The ankle block is the top of a powered foot: it hinges on the shank, and a rod at its heel drives it. Take the hinge axis, in the middle plane, as datum.

The shank's eye has 14 mm radius and is 24 mm wide over its bushes; it wants 0.2 mm of end play. The hinge pin is 15 mm across, with a 10 mm neck on the inner side, and measures 45.5 mm without its thread. The rod end's ball, 9 mm wide with a 6 mm bore in an 18 mm eye, belongs 55 mm behind the axis at the same height, and its 10 mm shank comes from above. Its pin is a 6 mm shoulder screw with a 30 mm shoulder, a 10 mm head and an M5 nut. A load cell bolts on 27 mm below the axis: four M6 on a 19 mm square, two 4 mm dowels 30 mm apart fore-and-aft. Its 3 mm lead comes up through the heel lever, between the shank's eye and the rod end.

The foot turns 12 degrees toes up and 30 down. The rod pulls up with 2.4 kN, and the pin presses down with 3.3 kN. Yearly need: two.

One piece holds hinge, heel lever and load cell face, so their positions don't depend on joints. It is milled from 7075-T6 plate. The pin's two seats and the heel pin's hole are finished in one clamping before the fork is opened, which keeps both sides in line.

The fork's gap is 24.2 mm, between cheeks 10.9 mm thick. Its floor is 16 mm below the axis, 2 mm under the eye, and leaves 11 mm of base for the load cell's threads.

The heel lever is 32 mm wide, but beside the eye the gap leaves two walls of 3.9 mm. About 25 mm high and 40 mm from the pin, they see 2,400 x 40 / 812 = 118 MPa, under a quarter of yield. The window through them, 16 mm long, 7 mm high and centred 24 mm from the pin, costs more. Bending gives 2,400 x 24 / 699 = 82 MPa there, and shear bends the 8 mm strips above and below it with 600 x 4.5 / 42 = 64 MPa. Together that is 146 MPa, under a third of yield. A 9 mm radius blends the lever into the base. At the heel the slot is 9.1 mm for the ball, and 12 mm above it for the rod end's shank.

The part in CadQuery (millimetres):

```python
"""Ankle block. Origin on the hinge axis in the middle plane; x forward, y up, z toward the leg's outer side."""

from math import acos, asin, atan2, cos, degrees, hypot, radians, sin
import cadquery as cq

HEEL_PIN = (-55, 0)
LEAD_IN = 0.5
TIGHT = 0.02
FORK_OUT = 16
EYE_GAP, FORK_GAP, FORK_STEP = 9.1, 12, 6.5  # a fork fits the rod end's ball, and widens for its shank this far from the pin
PIN_D = 6
PIN_SINK = 2
COLUMN_W = 22
AXLE_D = 15
AXLE_NECK = 10
AXLE_RECESS = (19, 2)
BUSH_FLANGE = (23, 1)
END_PLAY = 0.2
CHEEK_R, BLOCK_OUT, BLOCK_BASE, BLOCK_HALF, BLOCK_FLOOR, BLOCK_SLOT = 15, 23, -27, 21, -16, -34
BLOCK_GAP = COLUMN_W + 2 * BUSH_FLANGE[1] + END_PLAY
HEEL_R, HEEL_WINDOW = 10, (-31, 0, 16, 7)
HEEL_UNDER, HEEL_FILLET = -13, 9  # the heel lever's underside: its height at the ankle's axis, and its blend into the base
CELL_SQUARE = 19
CELL_DOWELS = 30
CELL_SCREW, CELL_CORE = (6, 8.5), (5, 12.5)  # diameter and depth of the thread, and of the drill that goes first
DOWEL = (4, 10)
DOWEL_DEPTH, DOWEL_CORE = 6, (3.8, 7)


def turned(x, y, angle):
    a = radians(angle)
    return x * cos(a) - y * sin(a), x * sin(a) + y * cos(a)


def tangent(radius, point, side):
    """Where a line from the point touches a circle about the origin."""
    return turned(radius, 0, degrees(atan2(point[1], point[0]) + side * acos(radius / hypot(*point))))


def heel(angle):
    """A point on the heel's round end."""
    x, y = turned(HEEL_R, 0, angle)
    return HEEL_PIN[0] + x, HEEL_PIN[1] + y


def block_cheek():
    x, y = tangent(CHEEK_R, (BLOCK_HALF, BLOCK_BASE), 1)
    return (
        cq.Workplane("XY")
        .moveTo(BLOCK_HALF, BLOCK_BASE)
        .lineTo(x, y)
        .threePointArc((0, CHEEK_R), (-x, y))
        .lineTo(-BLOCK_HALF, BLOCK_BASE)
        .close()
        .extrude(BLOCK_OUT, both=True)
    )


def block_body():
    x, y = tangent(CHEEK_R, (BLOCK_HALF, BLOCK_BASE), 1)
    slope = degrees(asin((CHEEK_R - HEEL_R) / -HEEL_PIN[0]))

    # the inside corner, where the heel lever's underside meets the base
    steep = (y - BLOCK_BASE) / (BLOCK_HALF - x)
    under = (HEEL_UNDER - heel(270)[1]) / -HEEL_PIN[0]
    corner_x = (HEEL_UNDER - BLOCK_BASE - steep * BLOCK_HALF) / (steep - under)
    corner = (corner_x, HEEL_UNDER + under * corner_x)

    return (
        cq.Workplane("XY")
        .moveTo(BLOCK_HALF, BLOCK_BASE)
        .lineTo(x, y)
        .threePointArc(turned(CHEEK_R, 0, 45), turned(CHEEK_R, 0, 90 + slope))
        .lineTo(*heel(90 + slope))
        .threePointArc(heel(180), heel(270))
        .lineTo(*corner)
        .lineTo(-BLOCK_HALF, BLOCK_BASE)
        .close()
        .extrude(FORK_OUT, both=True)
        .edges("|Z")
        .edges(cq.selectors.NearestToPointSelector((*corner, 0)))
        .fillet(HEEL_FILLET)
    )


part = block_body().union(block_cheek())

# The gaps for the shank's eye, the rod end's shank and its ball, each with its floor
slot_height = CHEEK_R - BLOCK_BASE
eye = (
    cq.Workplane("XY")
    .box(-2 * BLOCK_SLOT, slot_height, BLOCK_GAP, centered=(True, False, True))
    .edges("|Y")
    .fillet(5.5)
    .translate((0, BLOCK_FLOOR, 0))
)
part = part.cut(eye)
for gap, floor in ((FORK_GAP, HEEL_PIN[1] + FORK_STEP), (EYE_GAP, HEEL_UNDER)):
    slot = (
        cq.Workplane("XY")
        .box(-HEEL_PIN[0], slot_height, gap, centered=(True, False, True))
        .translate((BLOCK_SLOT + gap / 2 + HEEL_PIN[0] / 2, floor, 0))
    )
    part = part.cut(slot)

window = cq.Workplane("XY").center(*HEEL_WINDOW[:2]).slot2D(*HEEL_WINDOW[2:]).extrude(FORK_OUT, both=True)
part = part.cut(window)

# Ankle pin's bore, with its lead-in
mouth = BLOCK_OUT - AXLE_RECESS[1]
bore = (
    cq.Workplane("XZ")
    .polyline([
        (0, 0),
        (AXLE_D / 2, 0),
        (AXLE_D / 2, mouth - LEAD_IN),
        (AXLE_D / 2 + LEAD_IN, mouth),
        (0, mouth),
    ])
    .close()
    .revolve(360, (0, 0), (0, 1))
)
part = part.cut(bore)

# Ankle pin's neck
part = (
    part.copyWorkplane(cq.Workplane("XY", origin=(0, 0, BLOCK_OUT)))
    .pushPoints([(0, 0)])
    .cboreHole(AXLE_NECK, *AXLE_RECESS, 2 * BLOCK_OUT)
)

# Heel pin
part = (
    part.copyWorkplane(cq.Workplane("XY", origin=(0, 0, FORK_OUT)))
    .pushPoints([HEEL_PIN])
    .cboreHole(PIN_D, 11, PIN_SINK, 2 * FORK_OUT)
)

# Load cell screws
base = cq.Workplane("XZ", origin=(0, BLOCK_BASE, 0))
for d, depth in (CELL_SCREW, CELL_CORE):
    part = part.copyWorkplane(base).rarray(CELL_SQUARE, CELL_SQUARE, 2, 2).hole(d, depth)

# Dowels
dowel_r, core_r = (DOWEL[0] - TIGHT) / 2, DOWEL_CORE[0] / 2
dowel_hole = (
    cq.Workplane("XY")
    .polyline([
        (0, 0),
        (dowel_r, 0),
        (dowel_r, DOWEL_DEPTH),
        (core_r, DOWEL_DEPTH),
        (core_r, DOWEL_CORE[1]),
        (0, DOWEL_CORE[1] + 0.3 * DOWEL_CORE[0]),
    ])
    .close()
    .revolve(360, (0, 0), (0, 1))
)
for i in (1, -1):
    part = part.cut(dowel_hole.translate((i * CELL_DOWELS / 2, BLOCK_BASE, 0)))

result = part
```
